The load deck of a 15 t rail cart is 3,000 mm square and lies on a grid of welded beams. This part makes up the deck, together with others of its kind if needed.

- Plate in stock is at most 1,500 mm wide.
- Twenty load pads, 200 mm square, are welded on top, with their middles 100 mm from the edges and at 560 mm pitch. None lies within 180 mm of the deck's centreline along the track.
- A pad passes up to 36.8 kN down; a beam or rib runs under every pad.
- The beams, 250 mm deep, are welded to the underside and count on the deck as their top flange. They cross the centreline, and need a flat surface there.
- The frame is welded upside down, deck first.
- The cart is lifted by crane, so mass counts.
- Indoor use, 50 carts a year.

With stock 1,500 wide, a 3,000 square deck takes two equal halves. I put the joint on the centreline along the track, where no pad stands, so each half is 3,000 × 1,500 and both are identical.

Since ribs and beams carry the pads, the plate mainly serves as their flange. S235 of 12 mm does that at 424 kg a half.

The outline is a plain laser-cut rectangle. Only the joint's edge needs more: a bevel 8 deep on the underside, at 30 degrees from upright, so that two halves form a 60 degree vee. The 4 mm left at the top closes the root. The deck lies face down for welding, so the vee is open to the welder from above. The bead is then ground flush, and the cross beams lie flat over it.

The part in build123d (millimetres):

```python
"""Deck plate. Half the deck, since no plate is wider than 1500; the butt weld is ground flush"""

import math
from build123d import *

DECK = 3000
PLATE = 12
SEAM_BEVEL, SEAM_ANGLE = 8, 60
UP = (Align.CENTER, Align.CENTER, Align.MIN)

with BuildPart() as deck:
    Box(DECK, DECK / 2, PLATE, align=UP)
    with BuildSketch(Plane.YZ):
        with Locations((-DECK / 4, 0)):
            Polygon((0, 0), (SEAM_BEVEL / math.tan(math.radians(SEAM_ANGLE)), 0), (0, SEAM_BEVEL), align=None)  # the seam's vee, underneath
    extrude(amount=DECK / 2, both=True, mode=Mode.SUBTRACT)

result = deck.part
```
